A cover is needed for the encoder at the rear of a servo motor, 6,000 a year, proof against coolant spray and about 100 C inside. Its seat is the datum: below it lies a foam gasket, 172 mm across flats outside and 146 mm in bore, held at 1.4 mm thick, and four M5 screws on a 172 mm circle, at 67.5 degrees and every 90 on, pass through 7 mm metal spacers 6 mm long that stand on the motor's face at -1.4 mm. Between them, on the same circle at 22.5 degrees and every 90 on, the motor's tie bolts lie in 13 mm counterbores in that face, which are open to the coolant, so the gasket must seal inside them. Encoder and wiring fill 140 mm diameter up to 38 mm, and a signal connector with a 38.1 mm square flange, M3 screws at 29.36 mm spacing and a 28.6 mm rear shell faces up at 90 degrees, centred 23.1 mm above the seat; there is 100 mm of free length.

This is a closed box with a side opening, hot and splashed with coolant. I mould it in PBT-GF30, which keeps about half its stiffness at 100 C, enough for a box that carries only a connector, and resists oil. A side core forms the connector's 29.5 mm hole and its four screw holes.

The body is an octagon 162 mm across flats with 3 mm walls and 1 degree of draft. It is 47.4 mm high, so 44.4 mm inside, which leaves about 6 mm over the wiring. A flute at each edge makes room for the screw heads outside the wall, where they need no seal of their own. The wall is 4 mm thick at the flutes, which brings the seat inside the tie bolts' counterbores.

The rim is 172 mm across flats, to cover the gasket, with lugs 4.6 mm thick at the edges. That is the spacer's 6 mm less the 1.4 mm gap, so the metal carries the clamping load and the plastic can't creep under it. The spacers press into 6.9 mm holes. A flat pad 45 mm wide takes the connector's flange.

CAD program (build123d, mm):

```python
"""Cap."""

import math
from build123d import *

EDGE_R = 6
CAP_L = 47.4
EDGE_CIRCLE = 86
TIE_ANGLE, CAP_SCREW_ANGLE = 22.5, 67.5  # four of each, at alternate edges
CLEAR = {2: 2.2, 3: 3.4, 4: 4.5, 5: 5.5, 6: 6.6}  # clearance holes, ISO 273
CAP, CAP_WALL, CAP_DRAFT, CAP_EDGE_R, FLUTE, FLUTE_R = 162, 3, 1, 1.5, 6, 4
CAP_INSIDE_R = CAP_WALL / 2  # between the end wall and the sides
RIM, RIM_T, LUG_T, LUG_R = 172, 3, 4.6, 8
CAP_PAD_W, CAP_PAD_Z, CAP_PAD_HOLE = 45, 23.1, 29.5
SPACER_D = 7
SPACER_TIGHT = 0.1
SIGNAL = dict(flange=38.1, holes=29.36, thread=31.75, shell=28.6)  # MS3102A20-29P, 1 1/4-18 UNEF
FLOOR = (Align.CENTER, Align.CENTER, Align.MIN)


def polar(radius, angle):
    return radius * math.cos(math.radians(angle)), radius * math.sin(math.radians(angle))


def around(radius, first, count=4):
    return [polar(radius, first + 360 * k / count) for k in range(count)]


def square(side):
    return [(x * side / 2, y * side / 2) for x, y in ((1, 1), (-1, 1), (-1, -1), (1, -1))]


def lean(height, angle):
    """What a drafted wall moves over its height."""
    return height * math.tan(math.radians(angle))


TIE_BOLTS, CAP_SCREWS = around(EDGE_CIRCLE, TIE_ANGLE), around(EDGE_CIRCLE, CAP_SCREW_ANGLE)


def octagon(across, z=0, radius=EDGE_R):
    with BuildSketch(Plane.XY.offset(z)) as outline:
        RegularPolygon(across / 2, 8, major_radius=False, rotation=22.5)
        fillet(outline.vertices(), radius)
    return outline.sketch


def level(builder, z, within=0.01):
    return builder.edges().filter_by_position(Axis.Z, z - within, z + within)


CAP_PAD_FACE = Plane((0, RIM / 2 - lean(CAP_PAD_Z, CAP_DRAFT), CAP_PAD_Z), x_dir=(1, 0, 0), z_dir=(0, *polar(1, CAP_DRAFT)))


def fluted(inset, height):
    """The cap's body, or the room inset from it by a wall: an octagon with a flute at each edge and the pad on top."""
    flat, flute = CAP / 2 - inset, FLUTE + inset / 3  # deeper inside, so that the gasket is pressed past the tie bolts' counterbores
    end = lean(flat - flute, 22.5) - flute
    with BuildPart() as body:
        with BuildSketch() as outline:
            Polygon(*[Vector(x, y).rotate(Axis.Z, 45 * k) for k in range(8) for x, y in ((end, flat), (-end, flat), (-end - flute, flat - flute))], align=None)
            fillet(outline.vertices(), FLUTE_R - inset / 3)
            with Locations((0, RIM / 2 - inset)):
                Rectangle(CAP_PAD_W - 2 * inset, 10, align=(Align.CENTER, Align.MAX))
            fillet(outline.vertices().group_by(Axis.Y)[-1], CAP_WALL - inset / 5)
        extrude(amount=height)
        draft([f for f in body.faces() if abs(f.normal_at().Z) < 0.5], Plane.XY, CAP_DRAFT)
    return body.part


def cap_holes():
    """What the side core forms: the receptacle's hole and its four screw holes."""
    with BuildPart() as holes:
        with BuildSketch(CAP_PAD_FACE):
            Circle(CAP_PAD_HOLE / 2)
            with Locations(*square(SIGNAL["holes"])):
                Circle(CLEAR[3] / 2)
        extrude(amount=CAP_WALL + 0.5, dir=(0, -1, 0))
    return holes.part


with BuildPart() as cap:
    add(fluted(0, CAP_L))
    # Rim, with a lug at each edge
    with BuildSketch():
        add(octagon(RIM))
        with Locations(*TIE_BOLTS, *CAP_SCREWS):
            Circle(LUG_R, mode=Mode.INTERSECT)
    extrude(amount=LUG_T, taper=CAP_DRAFT)
    extrude(octagon(RIM), amount=RIM_T, taper=CAP_DRAFT)
    fillet(cap.faces().sort_by(Axis.Z)[-1].edges(), CAP_EDGE_R)
    add(fluted(CAP_WALL, CAP_L - CAP_WALL), mode=Mode.SUBTRACT)
    fillet(level(cap, CAP_L - CAP_WALL), CAP_INSIDE_R)
    with Locations(*CAP_SCREWS):
        Cylinder((SPACER_D - SPACER_TIGHT) / 2, LUG_T, align=FLOOR, mode=Mode.SUBTRACT)
    add(cap_holes(), mode=Mode.SUBTRACT)

result = cap.part
```
